Four ceramic circuits stand in a row on an earthed copper base. Their gate and sense tracks must continue from each circuit to the next, and this part bridges the gap: four tracks at three gaps, 600,000 parts a year.

From the middle of the gap, level with the tracks' top face:
- the two tracks to be joined start 1.25 mm to either side and run on away from the gap; they are 1.5 mm wide, and the next track is 0.7 mm beside them;
- the ceramics end 0.25 mm to either side;
- the bare base lies 1.18 mm below.

The base grows more than the ceramics, so the gap opens by about 0.04 mm for every 100 K of heating. The tracks carry short gate pulses, out and back, through 3 Ω resistors. Circuit to base is tested at 4 kV, under silicone gel.

What matters here is movement and insulation; the current comes in short pulses. I use a single loop of 0.4 mm copper wire, wedge-bonded to both tracks. It adds less than 1 mΩ to circuits with 3 Ω resistors, and leaves 0.55 mm of track on each side.

The stitches lie flat for 1.15 mm, and each starts 0.8 mm in from the end of its track. That leaves 4.1 mm between them. A straight wire would have to stretch 0.04 mm over that length, about 1 %, at every 100 K cycle, and would tire. A loop bends instead.

The loop rises at 45° until its underside is 1.1 mm above the tracks. Over the open gap it is then 2.3 mm from the earthed base, where a flat wire would have only 1.2 mm. At the 4 kV test that makes about 1.8 kV/mm through the gel.

The part in OpenSCAD (millimetres):

```openscad
// Link bond.

$fn = 96;

WIRE_D = 0.4;
WIRE_R = 0.6;
STITCH_L = 1.4;
LOOP_H = 1.1;
LINK_STITCHES = [[-2.5, 0], [2.5, 0]];  // joins the gate and sense tracks of two substrates

// From a margin before the first place to a margin past the last.
function span(ys, margin) = [ys[0] - margin, ys[len(ys) - 1] + margin];

// Corners of a bond wire's middle line: flat at each stitch, with a loop at 45 degrees between.
function wire_path(stitches) =
    let (
        top = LOOP_H + max([for (s = stitches) s[1]]),
        corners = [
            for (s = stitches)
                let (face = s[1], ab = span([s[0]], STITCH_L / 2), a = ab[0], b = ab[1])
                each [[a - top + face, top], [a, face], [b, face], [b + top - face, top]]
        ]
    )
    [for (i = [1 : len(corners) - 2]) corners[i] + [0, WIRE_D / 2]];

function heading(p, q) = atan2(q[1] - p[1], q[0] - p[0]);

// Stations [x, z, heading] around the corner c, on the way from p to q.
function bend(p, c, q, radius) =
    let (
        a = heading(p, c),
        turn = heading(c, q) - a,
        r = sign(turn) * radius,
        start = c - r * tan(turn / 2) * [cos(a), sin(a)],
        centre = start + r * [-sin(a), cos(a)],
        steps = ceil($fn * abs(turn) / 360)
    )
    [
        for (i = [0 : steps])
            let (h = a + turn * i / steps)
            [centre[0] + r * sin(h), centre[1] - r * cos(h), h]
    ];

// Round wire along a line in the XZ plane, with its inner corners rounded.
module wire(path, d, radius) {
    last = len(path) - 1;
    stations = [
        [path[0][0], path[0][1], heading(path[0], path[1])],
        for (i = [1 : last - 1]) each bend(path[i - 1], path[i], path[i + 1], radius),
        [path[last][0], path[last][1], heading(path[last - 1], path[last])]
    ];
    n = $fn;
    m = len(stations);

    polyhedron(
        points = [
            for (s = stations, j = [0 : n - 1])
                let (v = d / 2 * cos(360 * j / n), y = d / 2 * sin(360 * j / n))
                [s[0] - v * sin(s[2]), y, s[1] + v * cos(s[2])]
        ],
        faces = [
            [for (j = [n - 1 : -1 : 0]) j],
            for (i = [0 : m - 2], j = [0 : n - 1])
                let (k = (j + 1) % n)
                [i * n + j, i * n + k, (i + 1) * n + k, (i + 1) * n + j],
            [for (j = [0 : n - 1]) (m - 1) * n + j]
        ],
        convexity = 4
    );
}

stitches = LINK_STITCHES;

wire(wire_path(stitches), WIRE_D, WIRE_R);
```
